A slide switch lies knob down in the floor of a toy robot's base, and something must hold it there from behind while fingers slide the knob with 2 N and sometimes push it inward with 20 N. With the centre of the switch's back as datum, its body is 10.5 × 3.6 mm and lies between two ribs of the floor that keep it from sliding along with the knob, three solder tags rise 2.5 mm at x = 0 and ±2.5, two posts level with the back stand ready for 2 mm tapping screws at x = ±7.9, y = +1, and the base's front wall is 2.2 mm away at y = −2.2. The yearly need is 60,000, and the tags' wires are soldered on by hand.

The posts are level with the switch's back, so a flat plate across both is enough. It is moulded in ABS, 20.8 mm long, 5.3 mm wide and 2 mm thick, with 2.3 mm holes for the screws.

The tags and their wires need a way out. A notch 7.2 mm wide, open toward the front wall, clears all three. The plate still overlaps each end of the switch by about 1.6 mm and its rear edge by 0.8 mm.

The notch leaves a strip 2.5 mm wide behind the tags, the weakest section. A 20 N push puts 10 N on each end of the switch, about 3.5 mm inside the screws: 35 N mm / 1.67 mm³ = 21 MPa, about half of what ABS stands. The front edge stays 0.4 mm off the wall.

The part in OpenSCAD (millimetres):

```openscad
// Switch clamp, drawn in place in the robot: the centre of the switch's back lies at (0, SWITCH_Y, SWITCH_BACK) = (0, -10.9, 12.3).

$fn = 96;

DRAFT = 1;
WALL = 1.6;
CLEAR = 2.3;
BOX_BOTTOM = 6.7;
SWITCH_Y = -10.9;
SWITCH = [10.5, 3.6, 4];
CLAMP_X = 7.9;
CLAMP_Y = -9.9;
CLAMP_T = 2;

BOX_FLOOR = BOX_BOTTOM + WALL;
SWITCH_BACK = BOX_FLOOR + SWITCH[2];
eps = 0.01;

// A drafted block from base to top over an outline [u0, u1, v0, v1], with its corners rounded.
module pad(outline, base, top, corner, taper = DRAFT) {
    hull()
        for (u = [outline[0] + corner, outline[1] - corner],
             v = [outline[2] + corner, outline[3] - corner])
            translate([u, v, base])
                cylinder(h = top - base, r1 = corner, r2 = corner - (top - base) * tan(taper));
}

// A round boss, pin or hole from base to top.
module post(u, v, diameter, base, top) {
    translate([u, v, base])
        cylinder(h = top - base, d = diameter);
}

module pair() {
    children();
    mirror([1, 0, 0]) children();
}

module clamp() {
    difference() {
        pad([-CLAMP_X - 2.5, CLAMP_X + 2.5, CLAMP_Y - 2.8, CLAMP_Y + 2.5],
            SWITCH_BACK, SWITCH_BACK + CLAMP_T, 1.5);
        pad([-3.6, 3.6, SWITCH_Y - 4, SWITCH_Y + 1],
            SWITCH_BACK - eps, SWITCH_BACK + CLAMP_T + eps, 0.6, taper = 0);
        pair()
            post(CLAMP_X, CLAMP_Y, CLEAR, SWITCH_BACK - eps, SWITCH_BACK + CLAMP_T + eps);
    }
}

clamp();
```
